The lower neck joint of a robot head shows a round flat end on each side. This cover closes it.

Requirements, from the joint's axis and the flat end:
- The end belongs to a drum of 53 mm radius, made of a front and a rear half, whose edge is rounded by 4 mm; so the flat itself reaches 49 mm from the axis, except up and to the rear, where it runs on into the neck. It has a central opening of 56 mm, behind which a belt wheel or a spring crank moves.
- Each half holds a magnet of 6 x 3 mm that stands 1.5 mm proud, 45.5 mm from the axis, one in front and one behind.
- Two motors, of 30 W and 15 W, warm the neck; its air must get out here.
- Fingers must not reach the moving parts.
- The fitter takes the cover off by hand, without tools.
- It is in full view, and should look like a soft continuation of the drum.
- Twenty a year, indoors.

This is a round visible shell in small numbers, so I turn it from ABS and paint it. A turned dome needs less sanding than a printed one.

Its radius is 52.5 mm, half a millimetre inside the drum's. As the drum's edge is rounded, the rim stands 3.5 mm out over the end of the flat, except where this runs on into the neck. That leaves a groove along some two thirds of the rim, up to 2 mm wide, which shows as a dark line and gives the fingernails a hold. A 28 mm shoulder runs smoothly into a flatter crown of 69.5 mm radius, 36 mm high. Inside, an 82 mm bore leaves a rim 11.5 mm wide, and the crown is 3 to 4.2 mm thick.

The rim has two holes of 6.1 mm, 4.5 mm deep. Each takes a magnet of its own, 3 mm thick, and leaves 1.5 mm for the proud one on the neck. So the two pairs of magnets both hold the cap and centre it, and a pull frees it.

Four slots through the crown let warm air out. They are 1.5 mm wide, too narrow for a finger, and 22 or 38 mm long, about 180 mm² together.

But the cap guards only while it is on: anyone can pull it off, and reach the belt wheel or the crank through the 56 mm opening. So I ask the drum's designer for a fixed guard behind it, on each end: a disc of 1 mm aluminium, 70 mm across, with forty holes of 4 mm for the air, held over the opening by three tapping screws in the drum's front half. It stays on when the cap is pulled off, and comes off only with a tool. The drum doesn't have it yet, and until it is fitted on both ends, the neck must not be driven. Its holes are too small for a fingertip, and with about 500 mm² together they choke the air less than the cap's own slots. The disc laps 7 mm over the opening's edge, and the cap's 82 mm bore leaves 6 mm free all round it.

The part in FreeCAD (millimetres):

```python
"""Hinge cap. Its rim is z = 0, and takes a magnet for each half of the drum; y is up, and the joint's axis is z."""

import math
import FreeCAD as App
import Part
from FreeCAD import Vector

MAGNET_HOLE, MAGNET_L, MAGNET_PROUD = 6.1, 3, 1.5                # the fixed magnet of a pair stands proud, and so places the cover
DRUM_R = 53
CAP_R, CAP_H, CAP_ROUND = DRUM_R - 0.5, 36, 28                   # a round shoulder that runs into a flatter crown
CAP_BORE, CAP_FLOOR_D, CAP_WALL, CAP_MAGNET_Y = 82, 25, 3, 45.5  # the bore clears the drum's fixed guard, 70 across
CAP_VENTS, VENT_W = [(-15, 14, 36), (-5, 0, 38), (5, 0, 38), (15, 14, 36)], 1.5
Z = Vector(0, 0, 1)


def polar(radius, angle, centre=(0, 0)):
    return (centre[0] + radius * math.cos(math.radians(angle)), centre[1] + radius * math.sin(math.radians(angle)))


def heading(a, b):
    return math.degrees(math.atan2(b[1] - a[1], b[0] - a[0]))


def line(*points):
    """The straight edges through points (radius, height)."""
    points = [Vector(r, 0, z) for r, z in points]
    return [Part.LineSegment(a, b).toShape() for a, b in zip(points, points[1:])]


def arc(*points):
    """An arc through three points (radius, height)."""
    return [Part.Arc(*[Vector(r, 0, z) for r, z in points]).toShape()]


def slot(x, low, high, width, height):
    """A round-ended slot along y, from z = 0 up."""
    r = width / 2
    a, b = Vector(x - r, low + r, 0), Vector(x + r, low + r, 0)
    c, d = Vector(x + r, high - r, 0), Vector(x - r, high - r, 0)
    outline = Part.Wire([
        Part.Arc(a, Vector(x, low, 0), b).toShape(),
        Part.LineSegment(b, c).toShape(),
        Part.Arc(c, Vector(x, high, 0), d).toShape(),
        Part.LineSegment(d, a).toShape(),
    ])
    return Part.Face(outline).extrude(Z * height)


CAP_CROWN = ((CAP_R - CAP_ROUND) ** 2 + CAP_H ** 2 - CAP_ROUND ** 2) / (2 * (CAP_H - CAP_ROUND))      # the radius that meets the shoulder smoothly
KNEE_ANGLE = heading((0, CAP_H - CAP_CROWN), (CAP_R - CAP_ROUND, 0))
CAP_KNEE = polar(CAP_ROUND, KNEE_ANGLE, (CAP_R - CAP_ROUND, 0))


def crown_z(radius, under=0):
    """The height of a cap's crown, or of the face so far under it."""
    return CAP_H - CAP_CROWN + math.sqrt((CAP_CROWN - under) ** 2 - radius ** 2)


floor, wall = ((d / 2, crown_z(d / 2, CAP_WALL)) for d in (CAP_FLOOR_D, CAP_BORE))
crown_mid = CAP_KNEE[0] / 2
under_mid = (floor[0] + wall[0]) / 2

profile = Part.Wire(
    arc((0, CAP_H), (crown_mid, crown_z(crown_mid)), CAP_KNEE)
    + arc(CAP_KNEE, polar(CAP_ROUND, KNEE_ANGLE / 2, (CAP_R - CAP_ROUND, 0)), (CAP_R, 0))
    + line((CAP_R, 0), (CAP_BORE / 2, 0), wall)
    + arc(wall, (under_mid, crown_z(under_mid, CAP_WALL)), floor)
    + line(floor, (0, floor[1]), (0, CAP_H))
)
cap = Part.Face(profile).revolve(Vector(0, 0, 0), Z, 360)

for side in (-1, 1):
    cap = cap.cut(Part.makeCylinder(MAGNET_HOLE / 2, MAGNET_L + MAGNET_PROUD, Vector(side * CAP_MAGNET_Y, 0, 0), Z))
for x, low, high in CAP_VENTS:
    cap = cap.cut(slot(x, low, high, VENT_W, CAP_H + 1))

result = cap
Part.show(result)
```
